- The work slides over this part while a needle passes through it; below it, a knife cuts the threads.
- Datum: needle line at the work surface; x toward the front of the head, y along the seam.
- It lies on a flat seat 2.8 mm below the work surface, 36 mm wide in y. The seat falls away behind x = -14; screw heads need room from x = 11.7 on.
- The seat has M3 threads at (-9, -13) and (3, 14).
- Needle blade 1.4 mm thick. At plate level it moves from y = -1.5 to +3.0 during a stitch.
- A knife slides along x, 0.03 mm under the plate, and pulls the threads forward with 20 N to shear them at x = 2.
- Nothing may catch thread or cloth.
- 30 a year, plus spares.

This plate is half of a pair of scissors, so it needs a hard, sharp edge and a flat underside. Tool steel O1 is laser-cut from flat stock, drilled and countersunk while soft, then hardened. After that both faces are ground: the underside, so that it is flat and the slot's lower front edge sharp, and the top, which is also polished so that cloth glides over it.

The outline is 21 × 36 mm with 3 mm corners. It covers the flat seat up to x = 7 and leaves the screw heads in front free.

The slot is 4 mm wide and 7.5 mm long. Its front edge lies at x = 2, where the knife shears. In y it runs from -3 to 4.5 mm. The needle travels further to one side than to the other, so the slot's middle is offset by 0.75 mm and the blade keeps 0.8 mm at both ends.

Two M3 countersunk screws sit flush with the surface. They stand diagonally, clear of the slot, and stop the plate from turning under the knife's pull.

Square upper edges on the outline and the slot would catch cloth and thread. On a square lower edge of the slot, the thread that comes up from below would rub behind the needle at every stitch. So the upper edges and the rear half of the slot's lower edge, behind x = 0, have a polished rounding of 0.3 mm, made by hand after grinding. It leaves 0.29 mm of flat beside the front screw's countersink. At x = 0 the lower rounding is blended into the sharp edge, so that the thread finds no step. The slot's lower front edge stays sharp.

The model, in build123d:

```python
"""Stitch plate. The knife shears the threads on the lower front edge of its slot.

The needle line is at x = 263, y = 0; z = 0 is the underside, and the work surface is at z = 2.8.
"""

import math
from build123d import *

CLEAR = {3: 3.4, 4: 4.5, 5: 5.5, 6: 6.6, 8: 9, 10: 11, 12: 13.5, 16: 17.5, 20: 22}
NEEDLE_X = 263
POST_HALF = 18
STITCH_PLATE_X, NEEDLE_SLOT, SLOT_Y = (249, 270), (4, 7.5), 0.75
STITCH_SCREWS = [(254, -13), (266, 14)]
X, Y, Z = Vector(1, 0, 0), Vector(0, 1, 0), Vector(0, 0, 1)


def at(origin, z=Z, x=None):
    """A place with its z along z, and its x along x."""
    return Plane(origin, x_dir=x or (Y if abs(Vector(z).X) > 0.9 else X), z_dir=z).location


SIDE = at((0, 0, 0), -Y)  # sketches in x and z; their z points to -y


def shape(*corners):
    """A sketch through corners (x, y) or (x, y, radius)."""
    runs = []
    for k, corner in enumerate(corners):
        here = Vector(corner[:2])
        a, b = ((Vector(corners[(k + step) % len(corners)][:2]) - here).normalized() for step in (-1, 1))
        half, r = math.radians(a.get_angle(b)) / 2, corner[2] if len(corner) > 2 else 0
        runs.append([here + a * (r / math.tan(half)), here + (a + b).normalized() * (r / math.sin(half) - r), here + b * (r / math.tan(half))] if r else [here])
    edges = []
    for run, after in zip(runs, runs[1:] + runs[:1]):
        edges += [Edge.make_three_point_arc(*run)] if run[1:] else []
        if (after[0] - run[-1]).length > 1e-6:
            edges.append(Edge.make_line(run[-1], after[0]))
    return upward(edges)


def upward(edges):
    face = Face(Wire(edges))
    return face if face.normal_at().Z > 0 else -face


def box(x0, x1, y0, y1, r=0):
    return shape((x0, y0, r), (x1, y0, r), (x1, y1, r), (x0, y1, r))


def spun(*profile):
    """Corners (radius, z) or (radius, z, blend), revolved about z."""
    return Solid.revolve(shape(*profile).moved(SIDE), 360, Axis.Z)


def sunk(points, m, depth):
    """Holes for ISO 10642 heads."""
    r = 1.12 * m + 0.05
    hole = spun((0, -depth), (CLEAR[m] / 2, -depth), (CLEAR[m] / 2, CLEAR[m] / 2 - r), (r, 0), (0, 0))
    return [hole.moved(Pos(*p)) for p in points]


def cut(place, *tools):
    add([tool.moved(place) for tool in tools], mode=Mode.SUBTRACT)


PLATE_T = 2.8
EDGE_ROUND = 0.3  # polished, where cloth and thread slide

wide, long = NEEDLE_SLOT
with BuildPart() as plate:
    with BuildSketch():
        add(box(*STITCH_PLATE_X, -POST_HALF, POST_HALF, 3))
        with Locations((NEEDLE_X, SLOT_Y)):
            SlotOverall(long, wide, rotation=90, mode=Mode.SUBTRACT)
    extrude(amount=PLATE_T)
    # The front is set aside while the slot's lower edge is rounded behind the needle line, so that the shearing edge stays sharp; polishing blends the two where they meet
    ahead = Solid.extrude(box(NEEDLE_X, STITCH_PLATE_X[1] + 1, -POST_HALF - 1, POST_HALF + 1), (0, 0, PLATE_T))
    front = plate.part.solid() & ahead
    cut(at((0, 0, 0)), ahead)
    fillet(plate.faces().sort_by(Axis.Z)[0].edges().filter_by(lambda edge: NEEDLE_X - wide < edge.center().X < NEEDLE_X - 0.1), EDGE_ROUND)
    add(front)
    fillet(plate.faces().sort_by(Axis.Z)[-1].edges(), EDGE_ROUND)  # outline and slot
    cut(at((0, 0, PLATE_T)), *sunk(STITCH_SCREWS, 3, PLATE_T))

result = plate.part
```
